A quadcopter's electronics need a light cover against sun and knocks, 300 a year with less than 5,000 euros for tooling, that goes on last, from above, over the finished arm joints. Counted from the body's centre and from the height of the arm axes, the plates inside reach 101.5 mm to the sides, 106.5 on the diagonals and 118 fore and aft over a width of 84, and span from 18 mm below the axes to 21 above, the boards rise to 51 mm, and four pads with M2.5 threads stand 103.7 mm out to the sides, at y ±27 and 5 mm below the axes, leaning inward by 3°. On each diagonal a hinge 43 mm wide passes out through the wall, its arm folding downward, and above it sits a thumb lever, 20 mm wide over its pins, that begins 106 mm out, stands 36 mm high and lifts its inner end to 47 mm when pressed.

The tooling limit rules out an injection mould of this size, so the cover is formed from ASA sheet over one tool, then routed and drilled. ASA keeps its strength in sunlight. The wall is 1.6 mm on average. The cover has about 85,000 mm² of surface over an outline of 42,000, so the sheet stretches to about half its thickness and must start about 3 mm thick. The crown stays thicker than the average, and the upright walls get thinner.

Forming sets the shape. The upright walls lean 3°, which lets the part off the tool and also lays them flat on the leaning pads. The crown curves both ways, with radii of 280 and 390 mm, which stiffens the thin sheet. Its top is 57 mm above the arm axes, so the boards have about 4 mm to spare in the middle.

Each hinge gets a window 45 mm wide, and each lever a slot above it. Both are open down to the rim, so the cover drops over the joints and the arms can fold. A scoop in the crown above each lever gives its inner end room to rise. Four 2.7 mm holes take the M2.5 screws.

The part in build123d (millimetres):

```python
"""Shell."""

import functools
import math
from build123d import *

ARM_ANGLES = (45, 135, 225, 315)
M25_CLEAR = 2.7
SHELL_WALL, SHELL_DRAFT = 1.6, 3  # upright walls lean so that they leave the forming tool
SHELL_SIDE, SHELL_FACE, NOSE_Y, NOSE_HALF = 106, 111.5, 123.5, 47.5  # at the rim
RIM_Z, NOSE_Z, CROWN_Z = -19, 23, 57
DOME_ACROSS, DOME_ALONG = 280, 390  # radii of the crown
CORNER_R, BROW_R, EDGE_R = 6, 25, 4
SCOOP_TIP, SCOOP_FULL, SCOOP_HALF = (54, 53), 80, 10.5  # tip: out and up
SCOOP_EDGE_R = (1.7, 0.2)  # outside, inside
NOTCH_R, NOTCH_TOP, NOTCH_FLOOR = 90, 41, 32
WINDOW_HALF, WINDOW_Z = 22.5, 29
SLOT_R, SLOT_HALF, SLOT_CORNER, SLOT_L = 102, 5.5, 6.5, 14  # the lever's slot opens at 45 degrees
WINDOW_DEEP = 6  # to each side of the wall
SHELL_SCREW_Y, SHELL_SCREW_Z = 27, -5


def sin(degrees):
    return math.sin(math.radians(degrees))


def cos(degrees):
    return math.cos(math.radians(degrees))


def tan(degrees):
    return math.tan(math.radians(degrees))


def four_ways(quarter):
    """An outline that is symmetric about both axes, from its first quarter."""
    half = [*quarter, *[(-x, y) for x, y in reversed(quarter)]]
    return [*half, *[(-x, -y) for x, y in half]]


def corners_near(sketch, *points):
    return [sketch.vertices().sort_by_distance((*point, 0))[0] for point in points]


def shell_wall(inset):
    """On the +x wall of the shell, or so far inside it, at the height of its screws."""
    x = SHELL_SIDE - (SHELL_SCREW_Z - RIM_Z) * tan(SHELL_DRAFT)
    return Plane((x, 0, SHELL_SCREW_Z), x_dir=(0, 1, 0), z_dir=(cos(SHELL_DRAFT), 0, sin(SHELL_DRAFT))).offset(-inset)


def scoop(inset):
    """The hollow above one lever, along +x."""
    half, (tip_x, tip_z) = SCOOP_HALF + inset, SCOOP_TIP
    end, top = SHELL_FACE + 10, CROWN_Z + 10
    with BuildPart() as hollow:
        with BuildSketch(Plane.XY.offset(NOTCH_FLOOR - SHELL_WALL)) as plan:
            Polygon((tip_x - 10, 0), (SCOOP_FULL, -SCOOP_HALF), (end, -SCOOP_HALF), (end, SCOOP_HALF), (SCOOP_FULL, SCOOP_HALF), align=None)
            fillet(corners_near(plan, (SCOOP_FULL, half), (SCOOP_FULL, -half)), 30)
            fillet(corners_near(plan, (0, 0)), 2)
            if inset:
                offset(amount=inset)
        extrude(amount=top - NOTCH_FLOOR, taper=-SHELL_DRAFT)
        with BuildSketch(Plane.XZ) as side:
            rise = (tip_z - NOTCH_TOP) / (NOTCH_R - tip_x)
            Polygon((tip_x - 20, tip_z + 20 * rise), (NOTCH_R, NOTCH_TOP), (NOTCH_R + 1, NOTCH_FLOOR),
                    (end, NOTCH_FLOOR), (end, top), (tip_x - 20, top), align=None)
            fillet(corners_near(side, (NOTCH_R, NOTCH_TOP)), 3)
            fillet(corners_near(side, (NOTCH_R, NOTCH_FLOOR)), 2)
            if inset:
                offset(amount=inset)
        extrude(amount=2 * half, both=True, mode=Mode.INTERSECT)
    return hollow.part


@functools.cache
def shell_body(inset, skirt=0):
    """The shell's outside as a solid, or the room that lies so far inside it; skirt carries it on below the rim."""
    side, nose, half = SHELL_SIDE - inset, NOSE_Y - inset, NOSE_HALF - inset
    diagonal = (SHELL_FACE - inset) * math.sqrt(2)
    hollow = scoop(inset)
    with BuildPart() as body:
        rim = Plane.XY.offset(RIM_Z)
        with BuildSketch(rim.offset(-skirt)):
            Polygon(*four_ways([(side, diagonal - side), (half, diagonal - half), (half, nose)]), align=None)
        extrude(amount=CROWN_Z - RIM_Z + skirt + 3)
        draft(body.faces().filter_by(Axis.Z, reverse=True), rim, SHELL_DRAFT)
        uprights = lambda: [e for e in body.edges() if e.bounding_box().size.Z > CROWN_Z]
        fillet([e for e in uprights() if abs(e.center().X) < NOSE_HALF and abs(e.center().Y) < nose - CORNER_R], CORNER_R + inset)
        fillet([e for e in uprights() if abs(e.center().X) > side - CORNER_R or abs(e.center().Y) > nose - CORNER_R / 2], CORNER_R - inset)
        # crown
        with BuildSketch(Plane.XY.offset(CROWN_Z - DOME_ALONG)):
            with Locations((0, DOME_ALONG - DOME_ACROSS)):
                Circle(DOME_ACROSS - inset)
            Rectangle(2 * NOSE_Y, DOME_ALONG + 1, align=(Align.CENTER, Align.MIN), mode=Mode.INTERSECT)
        revolve(axis=Axis((0, 0, CROWN_Z - DOME_ALONG), (1, 0, 0)), revolution_arc=180, mode=Mode.INTERSECT)
        # sloping noses
        brow = NOSE_Y - (NOSE_Z - RIM_Z) * tan(SHELL_DRAFT) - inset * math.sqrt(2)
        for way in (1, -1):
            split(bisect_by=Plane((0, way * brow, NOSE_Z), z_dir=(0, way, 1)), keep=Keep.BOTTOM)
        crown = body.faces().filter_by(GeomType.REVOLUTION)[0]
        fillet([e for e in crown.edges() if abs(e.center().X) < 1], BROW_R - inset)
        top_edges = [e for f in body.faces() if f.normal_at().Z > 0.5 for e in f.edges()]
        fillet([e for e in top_edges if top_edges.count(e) == 1], EDGE_R - inset)
        with PolarLocations(0, len(ARM_ANGLES), ARM_ANGLES[0]):
            add(hollow, mode=Mode.SUBTRACT)
        crown = body.faces().filter_by(GeomType.REVOLUTION)[0]
        off_arm = lambda at: abs(abs(at.X) - abs(at.Y)) / math.sqrt(2)
        fillet([e for e in crown.edges() if SCOOP_HALF / 2 < off_arm(e @ 0.5) < SCOOP_HALF + EDGE_R], SCOOP_EDGE_R[inset > 0])
    return body.part


def lever_slot():
    with BuildSketch() as slot:
        flank = [(SLOT_R, SLOT_HALF), (SLOT_R + SLOT_L, SLOT_HALF + SLOT_L)]
        Polygon(*[(x, -y) for x, y in flank], *reversed(flank), align=None)
        fillet(slot.vertices().group_by(Axis.X)[0], SLOT_CORNER)
    return slot.sketch


outside, room, slot = shell_body(0), shell_body(SHELL_WALL), lever_slot()
with BuildPart() as shell:
    add(outside)
    add(room, mode=Mode.SUBTRACT)
    # a window for each hinge, and above it a slot for the lever
    with BuildSketch(Plane.XY.offset(RIM_Z)):
        with PolarLocations(SHELL_FACE, len(ARM_ANGLES), ARM_ANGLES[0]):
            Rectangle(2 * WINDOW_DEEP, 2 * WINDOW_HALF)
    extrude(amount=WINDOW_Z - RIM_Z, mode=Mode.SUBTRACT)
    with BuildSketch(Plane.XY.offset(RIM_Z)):
        with PolarLocations(0, len(ARM_ANGLES), ARM_ANGLES[0]):
            add(slot)
    extrude(amount=NOTCH_TOP - RIM_Z, mode=Mode.SUBTRACT)
    with Locations(*[Rot(0, 0, turn) * shell_wall(0).location for turn in (0, 180)]):
        with Locations((SHELL_SCREW_Y, 0), (-SHELL_SCREW_Y, 0)):
            Hole(M25_CLEAR / 2, 2 * SHELL_WALL)

result = shell.part
```
